Laboratory staff open a panel on an instrument by hand, often in gloves, to take out a part for cleaning. This is the hand nut that holds the panel.

- An M5 stud stands 5.4 mm out of the panel's outer face.
- The panel is ABS and has a 5.6 mm hole round the stud.
- The nut must clamp the panel before it meets the end of the stud.
- Finger torque: up to 0.3 N m. The plastic must not be marked.
- No tool, and no open thread on the outside that would collect dirt.
- It comes off completely and is wiped clean.
- 500 a year.

This is a plain turned part: aluminium 6061-T6 bar, tapped, knurled, and faced at 13 mm long. An 18 mm diameter gives gloved fingers enough to hold, since 0.3 N m then takes a pair of forces of only 17 N. The knurl keeps them from slipping.

The M5 thread is blind, so the outer end stays closed. It is tapped 7.7 mm deep for a stud of 5.4 mm, so the knob always bears on the panel first.

With a nut factor of 0.2, 0.3 N m clamps with at most about 0.3 / (0.2 x 0.005) = 300 N. The face that bears is 16 mm across inside its 1 mm chamfer. Less the panel's hole, that leaves 176 mm², or 1.7 MPa, which doesn't mark ABS. The same chamfer at the outer end takes the sharp edge off the knurl.

The part in CadQuery (millimetres):

```python
"""Cover knob."""

import math
import cadquery as cq

PITCH = {2: 0.4, 3: 0.5, 4: 0.7, 5: 0.8, 6: 1, 8: 1.25, 10: 1.5}
KNOB_D = 18
KNOB_L = 13


def tapped(m, engaged):
    """Blind threads, tapped past the screw's tip and drilled past the tap."""
    depth = engaged + 1.5 * PITCH[m] + 0.1
    drill = round(m - PITCH[m] + 0.01, 1)
    end = depth + 2 * PITCH[m]
    return (
        cq.Workplane("XZ")
        .polyline([
            (0, 0),
            (m / 2, 0),
            (m / 2, depth),
            (drill / 2, depth),
            (drill / 2, end),
            (0, end + drill / 2 * math.tan(math.radians(20))),
        ])
        .close()
        .revolve(360, (0, 0, 0), (0, 1, 0))
    )


knob = (  # knurled
    cq.Workplane("XY")
    .circle(KNOB_D / 2)
    .extrude(KNOB_L)
    .faces("<Z or >Z")
    .edges()
    .chamfer(1)
    .cut(tapped(5, 6.4))
)

result = knob
```
